The bed of a plasma table is a bank of 16 upright steel slats, 5 x 100 mm, 100 mm apart. They are flat strips, sprung into a bow by the bars that hold them. This bar is one of the two nearer the table's middle.

- It fits between frame ends 1,579 mm apart. A wall also bears it near mid-length; neither span exceeds 797 mm.
- Slat tops: 130 mm above that wall's top.
- Here the slats' hollow faces lie at -738, -638 and so on to +762 mm from the bar's middle. Each slat pushes toward the minus end with 63 N.
- Sheet: 1,390 kg over two banks. This bar takes a third of its bank's share, spread over both spans: 1,136 N on each.
- Worn slats are changed by hand from above.
- Cutting current, 130 A, returns through the bar.
- Flame and dross.
- 160 a year.

Slats wear out, so they should stay plain flat strips, and the bar has to give them their curve. I cut 16 slots into it, offset so that one wall of each meets the slat's hollow face and holds it against its 63 N of spring. The slots are 6.5 mm wide for a 5 mm slat. Chamfers of 4 mm open their mouths to 14.5 mm, which guides a slat in by hand.

The bar is 10 mm plate, 85 mm high. The slots are 55 mm deep and leave 30 mm below, which is the weak section. Over one span the bending moment is 1,136 N x 797 mm / 8 = 113,000 N mm. On 10 x 30² / 6 = 1,500 mm³ that is 75 MPa, about a third of S235's yield.

The top edge stays 45 mm below the sheet, away from the arc. Laser cutting makes every slot in its own place at no extra cost. The steel is left bare, because paint would break the current's path from the slats.

The model, in CadQuery:

```python
"""Inner comb. One wall of each slot bears on the slat: the inner combs on its hollow side, the outer ones on its back."""

import math
import cadquery as cq


def row(count, pitch, middle=0):
    return [middle + (k - (count - 1) / 2) * pitch for k in range(count)]


RIM_Z = 795
BAR_H = 160
BAND_Z = RIM_Z - BAR_H
SLATS, SLAT_PITCH, SLAT_L, SLAT_H, SLAT_T, SLAT_BOW, SLAT_Z = 16, 100, 1560, 100, 5, 48, 765
SLAT_R = (SLAT_L**2 / 4 + SLAT_BOW**2) / (2 * SLAT_BOW)  # elastic: 83 MPa in the strip, 63 N on each comb
BANK_L = 1595
SLAT_SHIFT = -30
SLAT_X = row(SLATS, SLAT_PITCH, SLAT_SHIFT)
COMB_T = 10
COMB_H = 85
COMB_SLOT = 6.5
COMB_MOUTH = 4
INNER_COMB_Y = 215
FRAME_END_T = 8
y = INNER_COMB_Y
side = -1

face = SLAT_BOW - SLAT_R + math.sqrt((SLAT_R + side * SLAT_T / 2) ** 2 - (y - side * COMB_T / 2) ** 2)
bow = face - side * COMB_SLOT / 2

slots = (
    cq.Workplane("XZ")
    .pushPoints([(x + bow, SLAT_Z - SLAT_H - BAND_Z + COMB_H / 2) for x in SLAT_X])
    .rect(COMB_SLOT, COMB_H)
    .extrude(COMB_T, both=True)
)
result = (
    cq.Workplane("XY")
    .box(BANK_L - 2 * FRAME_END_T, COMB_T, COMB_H, centered=(True, True, False))
    .cut(slots)
    .edges("|Y and >Z and (not <X) and (not >X)")
    .chamfer(COMB_MOUTH)  # guides the slats in
)
```
